This is the belt-side wall of a flail mower's cutting chamber. Sizes are in mm from the ground under the rotor's axis: x rearward, z up.

- Flange bearing at (0, 220): four M12 on a 92 square. The rotor, with its 45 collar, is lifted in from below.
- Other M12 bolts: closing plate (±48, 113); skid (-301, 118), (-186, 83), (116, 78); roller (146, 140), (223, 155). A 12 mm flap bar passes at (-351, 206).
- Welded hood, outer face: (-426, 211), (-272, 262), (-211, 359), (-97, 430), (83, 430), (180, 395), (285, 283), (329, 191).
- Belt guard, radius 100 about (0, 220) and (0, 618), needs a back. M8 screws at (±116, 320) and (±116, 530); no spanner reaches behind.
- The 35 mm crankshaft at (0, 618) moves 26 down and 20 up. The crankcase stands 6 behind.
- Skid's sole: radius 500 about (-120, 528), level behind.
- Belt pull about 1 kN; wet grass; 300 a year.

The plate has to be chamber wall, bearing seat and guard back at once. I cut all three as one piece of 6 mm S355 on the laser, so no seam opens between chamber and guard.

A 60 mm slot, open at the bottom, lets the rotor's 45 mm collar rise to the bearing. The edge stands 12 mm outside the hood, which leaves a land for the weld. The lower edge runs 28 mm above the skid's sole, on the same centre.

Above the hood the plate widens to 130 mm each side of the axis, to take the upper guard screws at 116. It ends in a 104 mm radius behind the guard's 100. The crankshaft gets a window 120 mm wide, from z = 515 to 695, so it clears over its whole travel; the crankcase covers the window from behind.

The M12 holes are 13.5 mm, plain clearance as cut. The four guard holes are 10.5 mm, pilots for M8 weld nuts, since no spanner reaches them.

The model, in FreeCAD:

```python
"""Drive plate."""

import math
import FreeCAD as App
import Part
from FreeCAD import Vector

PLATE = 6
CLEAR = {6: 7, 8: 9, 10: 11, 12: 13.5, 16: 17}
PILOT = {8: 10.5, 10: 12.5}
SIDES = (-1, 1)
ARCH = [(-430, 222), (-280, 272), (-220, 368), (-100, 442), (85, 442), (187, 405), (295, 290), (345, 185)]
HEEL = (215, 56)
SLOT_W, SLOT_BOLTS = 60, [(-48, 113), (48, 113)]
SKID_CENTRE = (-120, 528)
SKID_BOLTS = [(-301, 118), (-186, 83), (116, 78)]
FLAP_BAR = (-351, 206)
ROTOR_Z = 220
BOLT_SQUARE = 92
BEARING_BOLTS = [(i * BOLT_SQUARE / 2, ROTOR_Z + k * BOLT_SQUARE / 2) for i in SIDES for k in SIDES]
CRANK_Z = 618
GUARD_R = 100
TAB_L = 30
GUARD_BOLTS = [(i * (GUARD_R + TAB_L / 2 + 1), z) for i in SIDES for z in (320, 530)]
ROLLER_BOLTS = [(146, 140), (223, 155)]


def point(x, z):
    return Vector(x, -PLATE / 2, z)


def extrude(wire):
    return Part.Face(wire).extrude(Vector(0, PLATE, 0))


def round_corners(body, points, radius):
    edges = [
        min(body.Edges, key=lambda e: e.CenterOfMass.distanceToPoint(Vector(x, 0, z)))
        for x, z in points
    ]
    return body.makeFillet(radius, edges)


def holes(points, diameter):
    return [Part.makeCylinder(diameter / 2, PLATE, point(x, z), Vector(0, 1, 0)) for x, z in points]


def slot(start, end, width):
    """An upright slot on the centre line, between the heights of its end centres."""
    r = width / 2
    return extrude(Part.Wire([
        Part.LineSegment(point(r, start), point(r, end)).toShape(),
        Part.Arc(point(r, end), point(0, end + r), point(-r, end)).toShape(),
        Part.LineSegment(point(-r, end), point(-r, start)).toShape(),
        Part.Arc(point(-r, start), point(0, start - r), point(r, start)).toShape(),
    ]))


def side_plate():
    (x, z), nose = SKID_CENTRE, ARCH[0][0]
    radius = z - HEEL[1]
    chin = (nose, z - math.sqrt(radius**2 - (x - nose)**2))
    half = math.asin((x - nose) / radius) / 2
    middle = (x - radius * math.sin(half), z - radius * math.cos(half))
    skid = Part.Arc(point(x, HEEL[1]), point(*middle), point(*chin)).toShape()
    outline = Part.makePolygon([point(*p) for p in [chin, *ARCH, HEEL, (x, HEEL[1])]])
    body = extrude(Part.Wire([*outline.Edges, skid]))
    body = round_corners(body, ARCH[1:-1], 60)
    body = body.cut(slot(0, ROTOR_Z, SLOT_W))
    corners = [chin, ARCH[0], ARCH[-1], HEEL, *[(i * SLOT_W / 2, HEEL[1]) for i in SIDES]]
    body = round_corners(body, corners, 10)
    return body.cut(
        holes([*BEARING_BOLTS, *SLOT_BOLTS, *SKID_BOLTS, *ROLLER_BOLTS, FLAP_BAR], CLEAR[12])
    )


# backs the belt guard
guard_back = Part.makeBox(2 * (GUARD_R + TAB_L), PLATE, 548 - 385, point(-GUARD_R - TAB_L, 385))
guard_back = round_corners(guard_back, [(i * (GUARD_R + TAB_L), 548) for i in SIDES], 12)

result = side_plate().fuse(guard_back)
result = result.fuse(slot(540, CRANK_Z, 2 * GUARD_R + 8))
result = result.cut(slot(CRANK_Z - 43, CRANK_Z + 17, 120))  # the crankshaft moves in it, and the crankcase covers it
result = result.cut(holes(GUARD_BOLTS, PILOT[8])).removeSplitter()
Part.show(result)
```
